Two belt bays in a robot's wrist are closed by cast covers that come off for service, and each joint must keep out chips and drips. With the wrist hinge as datum, the joint's outline is an arc of 47 mm radius that runs on as two straight edges 94 mm apart to a square back 210 mm behind the hinge, with 15 mm corners; the cover's wall is 3.5 mm thick. Six M3 screws stand 97, 157 and 191 mm behind the hinge, 45 mm above and below it; beside each, the cover's edge bulges past the outline, to 4.2 mm from the screw's centre. The faces are machined and close to 0.4 mm. Greased gears are nearby, and 800 gaskets are needed a year.

Both faces are machined, so a thin gasket is enough. I take 0.5 mm nitrile sheet, which stands grease. Closed to 0.4 mm it is squeezed by 20%.

The band follows the outline and is 4 mm wide, half a millimetre more than the cover's wall, so nearly all of the wall still bears on rubber if the gasket lies slightly off.

The screws stand only 2 mm inside the outer edge, and a 3.4 mm hole in a 4 mm band would leave almost nothing beside it. Round each screw I widen the band to an eye of 8.6 mm, which fills the bulge in the cover's edge and leaves 2.6 mm of rubber all round the hole. The screws then also hold the gasket in place while the cover goes on.

Laser cutting suits 800 a year and needs no die. The outline is symmetrical about its long axis, so the same piece fits both sides of the wrist.

With the brief's six screws alone, the joint doesn't seal round its nose: 342 mm of the edge ahead of the front screws has none, and six equal pulls, centred 148 mm behind the hinge, leave no pressure at the tip even under a rigid cover. So the gasket has eyes for a fourth pair of M3 screws, 25 mm behind the hinge and 45 mm above and below it. Eight equal pulls are centred 118 mm behind the hinge, and the tip gets nearly half the mean pressure. I ask the designers of the cover and the housing for this pair: the same holes in the cover, the same threads in the housing, and the same bulges on both. No gaskets are cut before both parts have it: without the screws and bulges, each new hole leaves only 0.3 mm of rubber inside the outline, and the nose leaks.

The part in build123d (millimetres):

```python
"""Cover gasket. The wrist hinge stands at x = 885 (D4), and the square back lies towards the origin."""

from build123d import *

D4 = 885
CLEAR = {3: 3.4, 4: 4.5, 5: 5.5, 6: 6.6, 8: 9, 10: 11, 16: 18}
FORK_R = 47
COVER_START = 675
COVER_SCREWS, COVER_SCREW_Z = (694, 728, 788, 860), 45  # where the four pairs stand along x (the last presses the nose), and how far each screw is from the long axis
GASKET_T = 0.5
COVER_POINTS = [(x, side * COVER_SCREW_Z) for x in COVER_SCREWS for side in (-1, 1)]


def fork_outline(start, radius, corner):
    """The side view of the wrist: square at the back, round about the wrist hinge."""
    with BuildSketch() as sketch:
        with BuildLine():
            FilletPolyline((D4, radius), (start, radius), (start, -radius), (D4, -radius), radius=corner)
            ThreePointArc((D4, -radius), (D4 + radius, 0), (D4, radius))
        make_face()
    return sketch.sketch


with BuildPart() as gasket:
    with BuildSketch():
        add(fork_outline(COVER_START, FORK_R, 15))
        add(fork_outline(COVER_START + 4, FORK_R - 4, 11), mode=Mode.SUBTRACT)
        with Locations(*COVER_POINTS):
            Circle(4.3)
            Circle(CLEAR[3] / 2, mode=Mode.SUBTRACT)
    extrude(amount=GASKET_T)

result = gasket.part
```
